A reducer has two of these discs, half a turn apart in their orbits. One part must serve as both, turned over for the upper place: 6,000 a year. Positions in mm from the disc's centre.
- It orbits 1.3 off the axis inside forty fixed 6 mm pins on a 140 circle, and turns back 1/39 of a turn each orbit.
- Three needle sets, 36 outside and 11.8 wide, roll directly in it at radius 41, at 0, 120 and 240 degrees. Each carries about 4.4 kN.
- Three posts pass through at 60, 180 and 300 degrees. With the disc centred on the reducer's axis they span radius 31 to 56, stay 28 from the needle axes, and have corners of 6. They don't orbit.
- Both discs share a gap of 24.
- Torque 390 N m; play at the pins under 0.6 arc minute.
- The fitter must see which face is up.
- Ground profiles must come from flat or plain round wheels.

One thirty-ninth of a turn per orbit means 39 lobes. They and the needle bores see hard rolling contact, so the disc is 16MnCr5: forged, milled with stock, carburised and ground.

A flat wheel can grind only convex shapes. I therefore grind just the crests, located from the ground bores, and mill the roots as round gaps of 2.8 mm radius where the wheel runs out. The flanks follow the true curve, set back by 0.002 mm at most, so that many pins bear together; the tips are relieved by 0.03.

The windows clear the posts by 2 mm: 1.3 for the orbit and 0.7 to spare. That leaves 8 mm of web beside each bore, and 6.5 mm between bore and lobe roots. At 11.85 thick, two discs leave three gaps of 0.1 mm.

The lobes stand a quarter pitch off the bores, so that a disc turned over is the other disc. A conical spot marks one face.

The model, in FreeCAD:

```python
"""Cycloid disc."""

import math
import FreeCAD as App
import Part
from FreeCAD import Vector

LEAD_IN = 0.5  # chamfer on the needle bores
PINS = 40
PIN_CIRCLE = 140
PIN_D = 6
MESH_LEAD_IN = 0.3  # on the lobes' edges
ECCENTRICITY = 1.3
LOBES = PINS - 1
SHORTENING = ECCENTRICITY * PINS / (PIN_CIRCLE / 2)
CREST_PHASE = math.degrees(math.acos((1 + PINS * SHORTENING**2) / ((PINS + 1) * SHORTENING)))  # 0 is the root, 180 the tip
TIP_PHASE, TIP_RELIEF, FLANK_PLAY, GAP_R = 140, 0.03, 0.002, 2.8
LOBE_POINTS = 20  # the curve through them is true within 0.001
LOBE_TURN = 360 / LOBES / 4  # a quarter pitch off the bores, so that one disc turned over is the other
DISC_W, DISC_BORE, DISC_CENTRE_HOLE = 11.85, 36, 34
DISC_MARK_R, DISC_MARK_D = 23.5, 3  # a spot on the face that looks away from the other disc
WINDOW_GAP = 2  # round the posts: the eccentricity and 0.7
CRANK_ANGLES = (0, 120, 240)
POST_ANGLES = (60, 180, 300)
POST_INNER_R = 31
POST_OUTER_R = 56
POST_FLANK_R = 28
POST_CORNER_R = 6
CRANK_R = 41
ORIGIN, Z_AXIS = Vector(0, 0, 0), Vector(0, 0, 1)


def polar(radius, angle):
    return Vector(radius * math.cos(math.radians(angle)), radius * math.sin(math.radians(angle)), 0)


CRANK_PLACES = [polar(CRANK_R, angle) for angle in CRANK_ANGLES]
DISC_MARK = polar(DISC_MARK_R, POST_ANGLES[1])


def post_block(grow=0.0):
    """The post at 60 degrees, as thick as the disc, hollowed round the cranks beside it, and grown by so much all round."""
    block = Part.makeCylinder(POST_OUTER_R + grow, DISC_W, ORIGIN, Z_AXIS, CRANK_ANGLES[1])
    flank = Part.makeCylinder(POST_FLANK_R - grow, DISC_W, CRANK_PLACES[0])
    for angle in CRANK_ANGLES[:2]:
        block = block.cut(flank.rotated(ORIGIN, Z_AXIS, angle))
    block = block.cut(Part.makeCylinder(POST_INNER_R - grow, DISC_W))
    corners = [e for e in block.Edges if isinstance(e.Curve, Part.Line)]
    return block.makeFillet(POST_CORNER_R + grow, corners)


def crest_point(share, grow=0.0):
    """A point of the first lobe's crest, share 0 to 1, and its normal: a shortened epicycloid moved in by the pin's radius, play and relief, and grown by so much."""
    phase = CREST_PHASE + share * (360 - 2 * CREST_PHASE)
    radial, throw = polar(PIN_CIRCLE / 2, phase / LOBES), polar(ECCENTRICITY, PINS * phase / LOBES)
    normal = (radial - throw * PINS).normalize()
    lever = normal.cross(throw).Length / ECCENTRICITY  # a pin's, as a share of the longest
    on_tip = max(1 - abs(180 - phase) / (180 - TIP_PHASE), 0)
    inset = PIN_D / 2 + FLANK_PLAY * lever + TIP_RELIEF * math.sin(on_tip * math.pi / 2) ** 2 - grow
    return radial - throw - normal * inset, normal


def gap_points(grow=0.0):
    """The start, root and end of the round gap on +x, with the disc grown by so much."""
    (crest, normal), radius = crest_point(0, grow), GAP_R - grow
    centre = Vector((radius + crest.dot(normal)) / normal.x, 0, 0)
    end = centre - normal * radius
    return Vector(end.x, -end.y, 0), centre - Vector(radius, 0, 0), end


def lobed(grow=0.0):
    """The disc's outline, grown by so much."""
    gap, crest = gap_points(grow), [crest_point(k / LOBE_POINTS, grow)[0] for k in range(LOBE_POINTS + 1)]
    next_gap = App.Rotation(Z_AXIS, 360 / LOBES).multVec(gap[0])
    curve = Part.BSplineCurve()
    curve.interpolate(
        Points=crest,
        InitialTangent=(crest[0] - gap[2]).normalize(),
        FinalTangent=(next_gap - crest[-1]).normalize(),
    )
    lobe = [
        Part.Arc(*gap).toShape(),
        Part.LineSegment(gap[2], crest[0]).toShape(),
        curve.toShape(),
        Part.LineSegment(crest[-1], next_gap).toShape(),
    ]
    return Part.Wire([e.rotated(ORIGIN, Z_AXIS, LOBE_TURN + 360 * k / LOBES) for k in range(LOBES) for e in lobe])


outline, edge, window = lobed(), lobed(-MESH_LEAD_IN), post_block(WINDOW_GAP)

# the lobes, with a lead-in on each side
disc = Part.makeLoft([
    edge,
    outline.translated(Vector(0, 0, MESH_LEAD_IN)),
    outline.translated(Vector(0, 0, DISC_W - MESH_LEAD_IN)),
    edge.translated(Vector(0, 0, DISC_W)),
], True, True)

disc = disc.cut(Part.makeCylinder(DISC_CENTRE_HOLE / 2, DISC_W))
for angle in POST_ANGLES:
    disc = disc.cut(window.rotated(ORIGIN, Z_AXIS, angle - POST_ANGLES[0]))
for place in CRANK_PLACES:
    disc = disc.cut(Part.makeCylinder(DISC_BORE / 2, DISC_W, place))

bore_edges = [e for e in disc.Edges
              if isinstance(e.Curve, Part.Circle) and abs(2 * e.Curve.Radius - DISC_BORE) < 1e-4]
disc = disc.makeChamfer(LEAD_IN, bore_edges)

disc = disc.cut(Part.makeCone(DISC_MARK_D / 2, 0, DISC_MARK_D / 2, DISC_MARK))

result = disc
Part.show(result)
```
